A digital video unit, 37.8 wide, 44 long and 14.4 high, rides between the decks of a quadcopter and must be held without screws. Sizes in mm: y rearward from the craft's centre, z from the top of the rear arm clamp.

- The upper deck is at z = 17.5.
- Nuts on the clamp at (±10, 35) are 1.5 high and 6.3 across, with screw ends flush in them.
- Standoffs, 6 across at the top, stand at (±18.5, 26.5) and (±9.5, 86). On the rear pair only z = 15 to 17.5 is free.
- Propeller edges come to x = ±22.5 at y = 72.
- The camera lead leaves in front and two aerial leads behind, all already plugged in.
- The unit needs air, and access to ports in its sides.
- It weighs 45 g and pulls with 4 N at full thrust.
- 1,000 a year.

With no screws allowed, the holder has to grip by stretch, so it is one TPU moulding. Its room is 37.2 by 43.4 by 14.2 mm, smaller than the unit each way. Walls of about 1.5 mm make it 40.2 mm wide. Filled, it stands 2.1 mm from the propellers, which leaves little for thicker walls.

The floor is two cross bars 2.2 mm thick, which carry the unit 0.7 mm above the nuts. The roof is two thin rails and a bar. Both ends are open at the top, 31.2 mm wide in front and 27 mm behind, so plugged leads are laid in from above. Side windows 31 mm long give air and reach the ports.

Rings 5 mm high grip the front standoffs. Tails run back to the rear pair and are 2.5 mm thick, the height left free there. The mould parts at the roof with the core in the room, and two slides form the sides. The floor and roof shut the core in, so it is loose and comes out with the cage, which is then stretched off it through the open front.

CAD program (CadQuery, mm):

```python
"""Video cage."""

import cadquery as cq

PLATE_T = 2.5
ARM_T = 5
PRESS_NUT_H = 1.5
LONG_POST = 25
SHORT_POST = LONG_POST - ARM_T - PLATE_T
POST_D = 6
TAIL_POST = (9.5, 86)
OUTER_SCREW = (18.5, 26.5)
DRAFT, LEAD_IN = 0.5, 0.3
SLEEVE_R = POST_D / 2 - 0.1
RING_D = 10  # at the rear standoffs
VIDEO_UNIT = (37.8, 44, 14.4)  # standard full-size digital video unit
CAGE_GRIP = (0.6, 0.6, 0.2)
CAGE_ROOM = [unit - grip for unit, grip in zip(VIDEO_UNIT, CAGE_GRIP)]
CAGE_Y, CAGE_WALL, CAGE_R = 53.3, 1.5, 3.5
CAGE_FLOOR = PRESS_NUT_H + 0.7  # carries the unit clear of the press nuts and their screws' tips
CAGE_W, CAGE_L, CAGE_H = CAGE_ROOM[0] + 2 * CAGE_WALL, CAGE_ROOM[1] + 2 * CAGE_WALL, SHORT_POST
CAGE_RAIL, CAGE_BAR, ROOF_BAR_Y, FLOOR_BARS_Y = 4.5, 6, 53.3, (42, 66)
CAGE_WINDOW, CAGE_WINDOW_H, CAGE_SILL = 31, 10.2, 3.6
CAGE_MOUTH_W, CAGE_PLUG_GAP = CAGE_W - 2 * CAGE_RAIL, 27  # both ends are open at the top, so that the leads are laid in
CAGE_RING_D, CAGE_RING_H, CAGE_TAIL_T = 9, 5, 2.5
CAGE_TAIL = [(CAGE_W / 2, 70, 0), (CAGE_W / 2, 73.5, 4), (13.5, 88, 0), (6.5, 83, 0), (CAGE_PLUG_GAP / 2, CAGE_Y + CAGE_L / 2, 0)]
ON_BASE = (True, True, False)


def pair(at, sy=1):
    return [(at[0], sy * at[1]), (-at[0], sy * at[1])]


def cage_rings():
    """Round the front standoffs."""
    top = cq.Workplane("XY", origin=(0, 0, CAGE_H))
    webs = (
        top.pushPoints(pair(((CAGE_W + CAGE_MOUTH_W) / 4, OUTER_SCREW[1] + CAGE_RING_D / 2)))
        .rect((CAGE_W - CAGE_MOUTH_W) / 2, POST_D)
        .extrude(-CAGE_RING_H)
    )
    rings = top.pushPoints(pair(OUTER_SCREW)).circle(CAGE_RING_D / 2).extrude(-CAGE_RING_H, combine=False)
    return webs.union(rings)


def cage_tails():
    """From the cage's rear corners to the rear standoffs."""
    top = cq.Workplane("XY", origin=(0, 0, CAGE_H))
    tail = top.polyline([c[:2] for c in CAGE_TAIL]).close().extrude(-CAGE_TAIL_T)
    for x, y, r in CAGE_TAIL:
        if r:
            tail = tail.edges("|Z").edges(cq.selectors.NearestToPointSelector((x, y, CAGE_H))).fillet(r)
    rings = top.pushPoints(pair(TAIL_POST)).circle(RING_D / 2).extrude(-CAGE_TAIL_T, combine=False)
    return rings.union(tail).union(tail.mirror("YZ"))


def cage_room():
    """From the roof down through the floor."""
    return (
        cq.Workplane("XY", origin=(0, CAGE_Y, CAGE_FLOOR + CAGE_ROOM[2]))
        .workplane(invert=True)
        .placeSketch(cq.Sketch().rect(CAGE_ROOM[0], CAGE_ROOM[1]).vertices().fillet(CAGE_R - CAGE_WALL))
        .extrude(CAGE_FLOOR + CAGE_ROOM[2], taper=-DRAFT)
    )


cage = (
    cq.Workplane("XY", origin=(0, CAGE_Y, 0))
    .box(CAGE_W, CAGE_L, CAGE_H, centered=ON_BASE)
    .edges("|Z")
    .fillet(CAGE_R)
)
for ears, post, height in ((cage_rings(), OUTER_SCREW, CAGE_RING_H), (cage_tails(), TAIL_POST, CAGE_TAIL_T)):
    from_below = cq.Workplane(cq.Plane((0, 0, CAGE_H - height), (1, 0, 0), (0, 0, -1)))
    cage = (
        cage.union(ears)
        .copyWorkplane(from_below)
        .pushPoints(pair(post, -1))
        .cskHole(2 * SLEEVE_R, 2 * (SLEEVE_R + LEAD_IN), 90, depth=height)
    )
cage = cage.cut(cage_room())

# The floor is two cross bars
floor_bars = (
    cq.Workplane("XY")
    .pushPoints([(0, y) for y in FLOOR_BARS_Y])
    .rect(CAGE_W - CAGE_WALL, CAGE_BAR)
    .extrude(CAGE_FLOOR)
)
cage = cage.union(floor_bars)

# The roof keeps two rails and a cross bar
roof_z = CAGE_FLOOR + CAGE_ROOM[2]
roof_bar = cq.Workplane("XY", origin=(0, ROOF_BAR_Y, roof_z)).box(CAGE_W, CAGE_BAR, CAGE_H - roof_z, centered=ON_BASE)
roof_gaps = (
    cq.Workplane("XY", origin=(0, CAGE_Y, roof_z))
    .box(CAGE_MOUTH_W, CAGE_ROOM[1], CAGE_H - roof_z, centered=ON_BASE)
    .cut(roof_bar)
)
cage = cage.cut(roof_gaps)

# Side windows for air, card slot and USB; the mouth in front; the gap for the antenna plugs behind
windows = cq.Workplane("XY", origin=(0, CAGE_Y, CAGE_SILL)).box(CAGE_W, CAGE_WINDOW, CAGE_WINDOW_H, centered=ON_BASE)
mouth = cq.Workplane("XY", origin=(0, CAGE_Y - CAGE_ROOM[1] / 2, 0)).box(
    CAGE_MOUTH_W, 2 * CAGE_WALL, CAGE_H, centered=ON_BASE
)
plug_gap = cq.Workplane("XY", origin=(0, CAGE_Y + CAGE_ROOM[1] / 2, CAGE_SILL)).box(
    CAGE_PLUG_GAP, 2 * CAGE_WALL, CAGE_H, centered=ON_BASE
)
result = cage.cut(windows).cut(mouth).cut(plug_gap)
```
